Left half of a toy's gearbox; it meets the right half at x 0. Datum in mm: floor under the wheel axle, x left; places are (y, z), y rearward.

- Axle, 2 across, turning at 300 rpm: (0, 10). Its gear is 12.6 across, outer face x 7.1; the wheel's boss starts at x 11.35.
- Fixed 1.5 pins ending at x 11: (−1.3, 24.8) with a 14 gear whose hub ends at x 8.95, (−11.2, 13.7) with a 12.6 gear whose hub ends at x 3.
- Headed 1.5 stud: (−1.5, 17.6). Its gear fills x 4.9 to 9; the head's face belongs at x 4.65.
- Motor: 20 wide, 15 high, 25 long, front at y 11.7, axis z 24.8; a 6 boss in front, a 10 cap and a tag at x 7 behind.
- Below: chassis floor z 4.4; battery box up to z 16.4 behind y 22.7; moving arms up to z 8.3 ahead of y −8.
- Chassis posts: x 14.5, y 31, top z 24, for a 2.3 screw; x 0, y −23.2, 3.5 across up to z 12, to locate the front.
- A 0.9 lead to the toy's eyes runs along the outside at z 30.4; it must stay off the wheel, which is 20 across and starts at x 12.5.

Tooth load 5 N; a hand can put 30 N on the axle. 200,000 a year.

The axle turns directly in the wall, so the half is moulded in acetal, which slides well on steel and needs no bushes. The wall is 1.2 mm and follows the gears closely.

Everything draws along x. Bosses grow inward from the wall to carry each shaft. The axle's bore is 2.06 mm and 4 mm long, and the wall is recessed outside it for the wheel's boss. The pins sit in blind 1.52 mm holes, so they can't wander out.

The stud is pressed into a 1.44 mm hole until it meets the floor. That depth sets the gear's 0.25 mm of end play.

Half the motor's can lies in a fitted cradle, and half the front post in a lug. Three ears take the screws to the other half, with 3.75 mm recesses that locate it. The ear for the chassis post has a slot open to the outside, so it needs no slide. The underside is cut away over the battery box and the moving arms.

CAD program (build123d, mm):

```python
"""Left case, drawn on its parting face: the program's x is the brief's y, its y the brief's z, and its z the brief's x."""

import math
from functools import cache
from build123d import *

DRAFT = 1.0
SEAT_DRAFT = 0.6
FLOOR = 4.4  # its upper face
MODULE = 0.4
SHIFT = 0.3
ADDENDUM = 1
PINION_ADDENDUM = 0.9
Z_PINION = 9
Z_SECOND = 27
Z_WHEEL = 30
WHEEL_D = 20
AXLE_D = 2
PIN_D = 1.5
PIN_LENGTH = 22
MAIN_PIN_LENGTH = 28
RUNNING, GEAR_PLAY, PIN_FIT, PRESS = 0.15, 0.06, 0.02, 0.06  # with all play taken up, each spur mesh keeps a contact ratio of 1.1
MAIN_REACH = 14.9
MAIN_ANGLE = 95
IDLER_REACH = 11.85
CASE_IN, CASE_WALL, GEAR_ROOM, CASE_CHIN, CHIN_Y = 10.9, 1.2, 0.55, 8.5, -8
CASE_OUT = CASE_IN + CASE_WALL
SECOND_OUT = 9
STUD_TIP = 11.2
SLEEVE_OUT = 15.2
WHEEL_GEAR_OUT = 7.1
WHEEL_BOSS_IN = 11.35
END_PLAY = 0.1
MAIN_END = 8.95
IDLER_HUB = 3
MAIN_CROWN = (5.8, 6.9)
MAIN_ROOM = MAIN_CROWN[1] + 0.45
BOSS_D = 3.8
STOP_D = 3.2
THRUST_D = 2.8
SLEEVE_D = 3.8
CAN_LENGTH = 25
CAN_D = 20
CAN_FLATS = 15
CAN_BOSS_D = 6
CAP_D = 10
SHAFT_OUT = 9.5
SHAFT_GAP = 3.5
BULKHEAD = 1.4
LINK_Y = -23.2
EAR_X, EAR_Y, EAR_T, LUG_BORE = 14.5, 31, 1.6, 3.55
CASE_EAR_D, CASE_EAR_T, CASE_BOSS_H, SPIGOT_D, SPIGOT_H = 5.6, 2.2, 6.5, 3.6, 0.8
RETAINER_Z = 12


def polar(origin, reach, degrees):
    return (origin[0] + reach * math.cos(math.radians(degrees)), origin[1] + reach * math.sin(math.radians(degrees)))


def bearing(a, b):
    return math.degrees(math.atan2(b[1] - a[1], b[0] - a[0]))


def corner(a, b, opposite):
    """The angle between the sides a and b of a triangle."""
    return math.degrees(math.acos((a * a + b * b - opposite * opposite) / (2 * a * b)))


AXLE = (0, WHEEL_D / 2)
MAIN = polar(AXLE, MAIN_REACH, MAIN_ANGLE)
IDLER = polar(AXLE, IDLER_REACH, MAIN_ANGLE + corner(MAIN_REACH, IDLER_REACH, MAIN_REACH))
SWING_ARM = MODULE * (Z_PINION + Z_SECOND) / 2
MESH_ANGLE = corner(SWING_ARM, MAIN_REACH, MODULE * (Z_PINION + Z_WHEEL) / 2)
FORWARD, REVERSE = bearing(MAIN, AXLE) - MESH_ANGLE, bearing(MAIN, IDLER) + MESH_ANGLE
SECOND = polar(MAIN, SWING_ARM, FORWARD)
SWING = REVERSE - FORWARD
MOTOR_Y = MAIN[0] + SHAFT_GAP + SHAFT_OUT
CASE_SCREWS = [((-14.2, 26.5), -43), ((10.8, 11.5), 180), ((32, 36), -90)]  # y, z, and the way to the wall
PILOT_D = 1.8
CLEAR_D = 2.5
BAY_FRONT = 24
BAY_TOP = 15.1
BAY_WALL = 1.3
BAY_ROOF = BAY_TOP + BAY_WALL
CLEAT_Z, CLEAT_D, CLEAT_LENGTH, CLEAT_SPREAD, CLEATS = 30.4, 1.6, 2.5, 0.95, [(-5.5, -1), (-1.5, 1), (2.5, -1)]  # y, and under or over the lead


def slope(degrees):
    return math.tan(math.radians(degrees))


def pillar(at, d, z0, z1, draft=DRAFT):
    """A round boss or core pin that grows from z0 and has the diameter d at its free end z1."""
    root = d / 2 + abs(z1 - z0) * slope(draft)
    return Solid.make_cone(root, d / 2, abs(z1 - z0), Plane((*at, z0), z_dir=(0, 0, z1 - z0))) if draft else Solid.make_cylinder(d / 2, abs(z1 - z0), Plane((*at, z0), z_dir=(0, 0, z1 - z0)))


def block(x0, x1, y0, y1, z0, z1, draft=DRAFT):
    """A rib or pocket that grows from z0 and has the given sizes at its free end z1."""
    grow = abs(z1 - z0) * slope(draft)
    (x0, x1), (y0, y1) = sorted((x0, x1)), sorted((y0, y1))
    return Solid.make_loft([Wire.make_polygon([(x0 - g, y0 - g, z), (x1 + g, y0 - g, z), (x1 + g, y1 + g, z), (x0 - g, y1 + g, z)]) for g, z in ((grow, z0), (0, z1))], ruled=True)


def lead_in(at, d, z, way, size=0.3):
    """The countersink at the mouth of a hole that runs from z along way."""
    return Solid.make_cone(d / 2 + size, d / 2 - 0.1, size + 0.1, Plane((*at, z), z_dir=(0, 0, way)))


def pilot(at, mouth, floor):
    """The hole for a thread-forming screw."""
    return [pillar(at, PILOT_D + 0.1 - 2 * abs(floor - mouth) * slope(SEAT_DRAFT), mouth, floor, SEAT_DRAFT), lead_in(at, PILOT_D, mouth, floor - mouth)]


def tip_radius(teeth, shift, module=MODULE):
    return module * (teeth / 2 + (PINION_ADDENDUM if shift > 0 else ADDENDUM) + shift)


def stud_hole(at):
    """The stud is pressed to its floor, which sets the gear's end play."""
    return [pillar(at, PIN_D - PRESS, SECOND_OUT, STUD_TIP, 0), lead_in(at, PIN_D - PRESS, SECOND_OUT, 1, 0.15)]


def chamber(grow, z):
    """The outline round wheel gear, idler and main gear, carried on below the floor."""
    wheel = tip_radius(Z_WHEEL, -SHIFT) + GEAR_ROOM + grow
    circles = [((IDLER[0], -10), wheel), ((AXLE[0], -10), wheel), (AXLE, wheel), (MAIN, MAIN_ROOM + grow), (IDLER, wheel)]
    normals = [bearing(a, b) - math.degrees(math.acos((r - s) / math.dist(a, b))) for (a, r), (b, s) in zip(circles, circles[1:] + circles[:1])]
    spot = lambda k, angle: Vector(*polar(circles[k % 5][0], circles[k % 5][1], angle), z)
    edges = []
    for k, (before, after) in enumerate(zip(normals[-1:] + normals, normals)):
        edges += [Edge.make_three_point_arc(spot(k, before), spot(k, before + (after - before) % 360 / 2), spot(k, after)), Edge.make_line(spot(k, after), spot(k + 1, after))]
    return Wire(edges)


def drafted(outline, grow, height):
    return Solid.make_loft([outline(grow + abs(height) * slope(SEAT_DRAFT), 0), outline(grow, height)], ruled=True)


def sleeve(y0, y1, grow, side):
    """Half the motor's can, grown on all sides."""
    radius, flat = CAN_D / 2 + grow, CAN_FLATS / 2 + grow - 0.04
    return block(y0, y1, MAIN[1] - flat, MAIN[1] + flat, 0, side * (radius + 0.1), SEAT_DRAFT) & Solid.make_cylinder(radius, 80, Plane((-20, MAIN[1], 0), z_dir=(1, 0, 0)))


def case_room(side):
    rear = MOTOR_Y + CAN_LENGTH
    with BuildPart() as part:
        add([drafted(chamber, 0, side * CASE_IN), sleeve(MAIN[0] + 1, MOTOR_Y - BULKHEAD, 0.05, side), sleeve(MOTOR_Y + 0.08, rear, 0.05, side)])
        add(Solid.make_cylinder(CAN_BOSS_D / 2 + 0.05, 4, Plane((MOTOR_Y - 3, MAIN[1], 0), z_dir=(1, 0, 0))))
        add(block(rear - 1, rear + 3, MAIN[1] - CAP_D / 2 - 0.05, MAIN[1] + CAP_D / 2 + 0.05, 0, side * 9, SEAT_DRAFT))
    return part.part


def swing_slot():
    """Right half only: one gear there swings on a bracket, and the slot's two ends stop it in full mesh."""
    slack = math.degrees(0.2 / SWING_ARM)
    with BuildSketch() as plan:
        SlotArc(CenterArc(MAIN, SWING_ARM, REVERSE + slack, -SWING - 2 * slack, mode=Mode.PRIVATE), STOP_D + 0.4)
    return plan.face()


@cache
def case_half(side):
    wall, outside = side * CASE_IN, side * CASE_OUT
    pin_end = PIN_LENGTH / 2 + 0.1
    main_end = pin_end if side > 0 else PIN_LENGTH / 2 - MAIN_PIN_LENGTH - 0.1
    with BuildPart() as part:
        add([drafted(chamber, CASE_WALL, outside), sleeve(MAIN[0] + 1, MOTOR_Y + CAN_LENGTH + CASE_WALL, CASE_WALL + 0.05, side)])
        for at, way in CASE_SCREWS:
            height = side * (CASE_EAR_T if side > 0 else CASE_BOSS_H)
            add([pillar(at, CASE_EAR_D, 0, height, SEAT_DRAFT), Pos(*at) * Rot(0, 0, way) * block(0, 3.8, -1.9, 1.9, 0, height - side * 0.2, SEAT_DRAFT)])
        add(block(LINK_Y - 3.1, IDLER[0] - 7, CASE_CHIN - 1, RETAINER_Z - 0.02, 0, side * 3.2, SEAT_DRAFT))  # lug round the front post
        add(block(EAR_Y - 3, EAR_Y + 3, MAIN[1] - EAR_T / 2 + 0.03, MAIN[1] + EAR_T / 2 - 0.03, side * 10.2, side * (EAR_X + 2.6), SEAT_DRAFT))
        add([pillar((y, CLEAT_Z + over * CLEAT_SPREAD), CLEAT_D, outside, outside + side * CLEAT_LENGTH) for y, over in CLEATS])  # an eye lead is woven between them, clear of the wheel
        add(case_room(side), mode=Mode.SUBTRACT)
        # the open foot stands on the chassis; the moving arms pass under the chin
        add([block(-30, 30, -30, FLOOR + 0.12, -side * 0.1, side * 14, -SEAT_DRAFT), block(-30, CHIN_Y, -30, CASE_CHIN + 0.1, -side * 0.1, side * 14, -SEAT_DRAFT)], mode=Mode.SUBTRACT)
        add(block(BAY_FRONT - BAY_WALL - 0.8, 60, 0, BAY_ROOF + 1.4, -side * 0.1, side * 14, -SEAT_DRAFT), mode=Mode.SUBTRACT)  # room for the battery bay
        # bosses for the axle and the pins
        add([pillar(AXLE, BOSS_D, wall, side * (WHEEL_GEAR_OUT + END_PLAY), SEAT_DRAFT), pillar(AXLE, BOSS_D + 2.4, wall, side * (CASE_IN - 0.8), 0)])
        add(pillar(IDLER, BOSS_D - 0.4, wall, IDLER_HUB + END_PLAY if side > 0 else -WHEEL_GEAR_OUT - END_PLAY, SEAT_DRAFT))
        if side > 0:
            main_mouth = MAIN_END + END_PLAY
            add(pillar(MAIN, THRUST_D + 0.2, wall, main_mouth, 0))
        else:  # right half only: a turret over the sleeve of its gear bracket carries the end of the main pin
            main_mouth = -SLEEVE_OUT - 0.05
            add([pillar(MAIN, SLEEVE_D + 0.5 + 2 * CASE_WALL, outside, main_mouth - CASE_WALL, SEAT_DRAFT), pillar(MAIN, BOSS_D, outside, main_end - 0.9, SEAT_DRAFT)])
            add(pillar(MAIN, SLEEVE_D + 0.5, wall, main_mouth, SEAT_DRAFT), mode=Mode.SUBTRACT)
        add([pillar(AXLE, AXLE_D + GEAR_PLAY, 0, outside, 0), lead_in(AXLE, AXLE_D + GEAR_PLAY, side * (WHEEL_GEAR_OUT + END_PLAY), side, 0.15)], mode=Mode.SUBTRACT)
        add(pillar(AXLE, BOSS_D + 0.5, outside, side * (WHEEL_BOSS_IN - END_PLAY), 0), mode=Mode.SUBTRACT)  # room for the wheel's boss
        add([pillar(MAIN, PIN_D + PIN_FIT, 0, main_end, 0), pillar(IDLER, PIN_D + PIN_FIT, 0, side * pin_end, 0)], mode=Mode.SUBTRACT)
        add([lead_in(MAIN, PIN_D, main_mouth, side), lead_in(IDLER, PIN_D, IDLER_HUB + END_PLAY if side > 0 else -WHEEL_GEAR_OUT - END_PLAY, side)], mode=Mode.SUBTRACT)
        add(Solid.make_cylinder(LUG_BORE / 2, 10, Plane((LINK_Y, FLOOR, 0), z_dir=(0, 1, 0))), mode=Mode.SUBTRACT)
        add([Solid.make_cylinder(CLEAR_D / 2, 4, Plane((EAR_Y, MAIN[1] - 2, side * EAR_X), z_dir=(0, 1, 0))), block(EAR_Y - CLEAR_D / 2, EAR_Y + CLEAR_D / 2, MAIN[1] - 2, MAIN[1] + 2, side * (EAR_X + 3), side * EAR_X)], mode=Mode.SUBTRACT)
        if side > 0:
            add(pillar(SECOND, BOSS_D, wall, SECOND_OUT, 0))
            add(stud_hole(SECOND), mode=Mode.SUBTRACT)
            add([s for at, _ in CASE_SCREWS for s in (pillar(at, SPIGOT_D + RUNNING, 0, SPIGOT_H + 0.1), pillar(at, CLEAR_D, 0, CASE_EAR_T, 0))], mode=Mode.SUBTRACT)
        else:
            extrude(Pos(0, 0, outside) * swing_slot(), CASE_WALL, dir=(0, 0, 1), mode=Mode.SUBTRACT)
            add([pillar(at, SPIGOT_D - 0.1, 0, SPIGOT_H, 3) for at, _ in CASE_SCREWS])
            add([pilot(at, SPIGOT_H, -CASE_BOSS_H)[0] for at, _ in CASE_SCREWS], mode=Mode.SUBTRACT)
    return part.part


result = case_half(1)
```
